- Left arm of a ball shooter's hood. It carries the hood about the flywheel's axis and takes the drive that tilts it.
- Datum: flywheel axis; angles rise from the horizontal, with the hood at its lower end. The hood swings up 23° from there.
- Pivot: flanged ball bearing, 14 × 5 mm.
- Hood: three M4 inserts at 171.5 mm radius, at 15°, 22.5° and 30°.
- The right arm shares this arm's outline. The outer edge is scalloped for two bearing flanges of 15.2 mm on that side: the top roller's at 184 mm and 30.5°, the reverser's at 183 mm and 25.5°. The left side has no bearings there.
- Drive: a servo gear of 60 teeth, module 0.8, stands still at 206 mm and 14.5°. At stall it delivers 3.3 N m.
- The hood weighs about 0.3 kg.
- One a year.

The gear's distance gives the tooth count: 2 × 206 / 0.8 − 60 = 455 for a full circle. A swing of 23° uses 29 of them, so I cut 36 and keep at least two spare at each end.

Stalled, the servo pushes 3.3 / 0.024 = 137 N on one tooth. In 3 mm of thickness that is about 120 MPa. Printed plastic would fail; 6061 yields at about 270.

I cut teeth and arm as one plate. A separate rack would have to be set true to the pivot, while here the laser places both in one run. The bearing seat is 13.99 mm, for a press fit. The laser only holds about a tenth, so it cuts this hole at 13.7 mm, and a reamer that follows the hole brings it to size.

The arm widens towards the three hood screws. The toothed rim hangs to one side, 12 mm deep under the tooth roots, with a strut back to the arm. Pockets lighten the arm, and the plate is anodised.

The model, in CadQuery:

```python
"""Hood sector. The left arm, cut in one with the teeth, so that they stand true to its bearing seat.

The origin is the flywheel's axis. The arm lies along x, which is 22.5 degrees in the brief's angles.
"""

import math
import cadquery as cq

T = 3
M4 = 4.3
BEARING_D = 14
BEARING_FLANGE = 15.2
SEAT = BEARING_D - 0.01
FINE = 0.8
HOOD_ARM_ANGLE = 22.5
HOOD_BOLT_R = 171.5
HOOD_BOLT_ANGLES = (15, 22.5, 30)
TOP_ROLLER_AT = (184, 30.5)
REVERSER_TEETH = 20
REVERSER_WAY = -65.5
SECTOR_TEETH = 455
HOOD_SERVO_ANGLE = 14.5


def polar(radius, angle, about=(0, 0)):
    return about[0] + radius * math.cos(math.radians(angle)), about[1] + radius * math.sin(math.radians(angle))


def bearing_of(a, b):
    return math.degrees(math.atan2(b[1] - a[1], b[0] - a[0]))


TOP_ROLLER = polar(*TOP_ROLLER_AT)
REVERSER = polar(FINE * REVERSER_TEETH, REVERSER_WAY, TOP_ROLLER)


def pocket(cell, bosses, radius):
    """A truss pocket: the cell less the bosses round the holes, with its corners rounded."""
    return (
        cq.Workplane("XY")
        .polyline(cell).close().extrude(T)
        .pushPoints(bosses).circle(6).cutBlind(T)
        .edges("|Z").fillet(radius)
    )


def wrap(circles):
    """What a string encloses that is drawn anticlockwise round the circles (x, y, radius)."""
    pairs = list(zip(circles, [*circles[1:], circles[0]]))
    normals = [bearing_of(a, b) - math.degrees(math.acos((a[2] - b[2]) / math.dist(a[:2], b[:2]))) for a, b in pairs]
    string = cq.Workplane("XY").moveTo(*polar(circles[0][2], normals[-1], circles[0]))
    for (a, b), normal, before in zip(pairs, normals, [normals[-1], *normals]):
        sweep = (normal - before) % 360
        string = (
            string
            .threePointArc(polar(a[2], before + sweep / 2, a), polar(a[2], normal, a))
            .lineTo(*polar(b[2], normal, b))
        )
    return string.close().extrude(T)


def gear_sector(module, teeth, backlash, count, inside):
    """A sector of an involute gear of 20 degrees, of so many teeth from the one on +x on, down to the radius inside."""
    pitch = module * teeth / 2
    base, root, tip, step = pitch * math.cos(math.radians(20)), pitch - 1.25 * module, pitch + module, 360 / teeth
    thickness = module * math.pi / 2 - backlash

    def involute(r):
        return math.tan(math.acos(base / r)) - math.acos(base / r)

    def half(r):
        return math.degrees(thickness / (2 * pitch) + involute(pitch) - involute(r))

    flank = (root, (root + tip) / 2, tip)
    first, last = -half(root), count * step - half(root)
    profile = cq.Workplane("XY").moveTo(*polar(inside, first))
    for k in range(count):
        rise, fall = ([polar(r, k * step + way * half(r)) for r in flank] for way in (-1, 1))
        profile = (
            profile
            .lineTo(*rise[0]).threePointArc(rise[1], rise[2])
            .lineTo(*fall[2]).threePointArc(fall[1], fall[0])
        )
    return (
        profile
        .lineTo(*polar(root, last))
        .lineTo(*polar(inside, last))
        .threePointArc(polar(inside, (first + last) / 2), polar(inside, first))
        .close()
        .extrude(T)
    )


def hood_arm():
    """Along x from the flywheel's axis."""
    flank = lambda u: 5.5 + 0.115 * u
    bands = [(22, 86), (91, 123), (128, 167)]
    cells = [[(a, way * 2.3), (b, way * 2.3), (b - 2, way * flank(b - 2)), (a, way * flank(a))] for a, b in bands for way in (-1, 1)]
    bolts = [polar(HOOD_BOLT_R, angle - HOOD_ARM_ANGLE) for angle in HOOD_BOLT_ANGLES]
    seats = [polar(math.hypot(*p), bearing_of((0, 0), p) - HOOD_ARM_ANGLE) for p in (TOP_ROLLER, REVERSER)]
    arm = (
        wrap([(0, 0, 10.5), (171.5, -28, 2.5), (166.5, 0, 10), (171.5, 28, 2.5)])
        .pushPoints(seats).circle((BEARING_FLANGE + 0.8) / 2).cutBlind(T)
    )
    for cell in cells:
        # only the outer bolts' bosses reach into the pockets
        arm = arm.cut(pocket(cell, [bolts[0], bolts[-1]], 2.5))
    return (
        arm
        .pushPoints([(0, 0)]).circle(SEAT / 2).cutBlind(T)
        .pushPoints(bolts).circle(M4 / 2).cutBlind(T)
    )


SECTOR_FIRST = HOOD_SERVO_ANGLE - HOOD_ARM_ANGLE - 31.5 * 360 / SECTOR_TEETH

sector = (
    gear_sector(FINE, SECTOR_TEETH, 0.15, 36, 169)
    .rotate((0, 0, 0), (0, 0, 1), SECTOR_FIRST)
    .union(wrap([(125.5, -23, 2.5), (*polar(173, SECTOR_FIRST + 12), 2.5)]))
    .union(hood_arm())
    .pushPoints([polar(HOOD_BOLT_R, HOOD_BOLT_ANGLES[0] - HOOD_ARM_ANGLE)])
    .circle(M4 / 2)
    .cutBlind(T)
)

result = sector
```
